- Joins a wheel's gear motor to the bearing block that carries the wheel, in line with the axle.
- Datum: the axle's centre line; x level, y up.
- Gear motor: Ø42 face with a centring boss, Ø25 × 2.5, and four M4 threads on a Ø32 circle at 45°. Its Ø8 shaft slides into a bore in the axle's end with 0.02 of play.
- Bearing block: 64 × 44 face with M4 threads at (±24, ±14). A bearing's Ø32 outer ring lies flush in it and must be kept in by this part.
- The axle's turning collar, Ø19, stands 3 out of the block's face toward the motor, and mustn't touch the boss.
- The block stands on a floor plate at y = -22.
- Motor torque: 6 N m peak. The wheel's weight stays in the block.
- 100 a year, for an indoor vehicle.

The plate has to hold the motor in line with the axle, take its torque and shut in a bearing. I mill it from 6061-T6 in two set-ups.

Boss and collar need 2.5 + 3 mm between the two faces, so 6 mm of thickness leaves 0.5 between them. The Ø25.06 hole centres the boss and lets the collar turn inside it.

That centres the motor on the plate, but not the plate on the block: its Ø4.5 holes let it shift 0.25 each way round the M4 screws. The motor's shaft in the axle's bore sets it in line, so the block's screws are tightened last, with the shaft in place.

The motor's screws lie right under the bearing's outer ring. Their heads therefore have to be sunk, and the holes are countersunk on the block's side. Between them the flat face bears on the ring.

At 6 N m each motor screw takes 6,000 / 16 / 4 = 94 N, and each block screw, 27.8 from the centre, 54 N. The block's screws go in from the motor's side, where their heads clear the Ø42 gearbox by 3.

The outline is 64 × 42. It stays 1 mm off the floor plate, so only the block is seated there.

The model, in CadQuery:

```python
"""Motor plate."""

import cadquery as cq

GROUND = 50
BASE_T = 4
FLOOR_Z = GROUND + BASE_T
WHEEL_D = 152
AXLE_Z = WHEEL_D / 2
MOTOR_PCD = 32
MOTOR_BOSS = 25
PLATE_T, PLATE_SCREWS = 6, [(x, y) for x in (-24, 24) for y in (-14, 14)]
BLOCK_W = 64
BLOCK_H = 2 * (AXLE_Z - FLOOR_Z)
MOTOR_SEAT = MOTOR_BOSS + 0.06
CLEARANCE = {2: 2.4, 2.5: 2.9, 3: 3.4, 4: 4.5, 5: 5.5, 6: 6.6, 10: 10.5}

result = (
    cq.Workplane("XY")
    .box(BLOCK_W, BLOCK_H - 2, PLATE_T, centered=(True, True, False))
    .edges("|Z")
    .fillet(4)
    .faces(">Z")
    .workplane(origin=(0, 0, PLATE_T))
    .hole(MOTOR_SEAT)
    .polarArray(MOTOR_PCD / 2, 45, 360, 4)
    .cskHole(CLEARANCE[4], 2 * 1.12 * 4, 90)
    .pushPoints(PLATE_SCREWS)
    .hole(CLEARANCE[4])
)
```
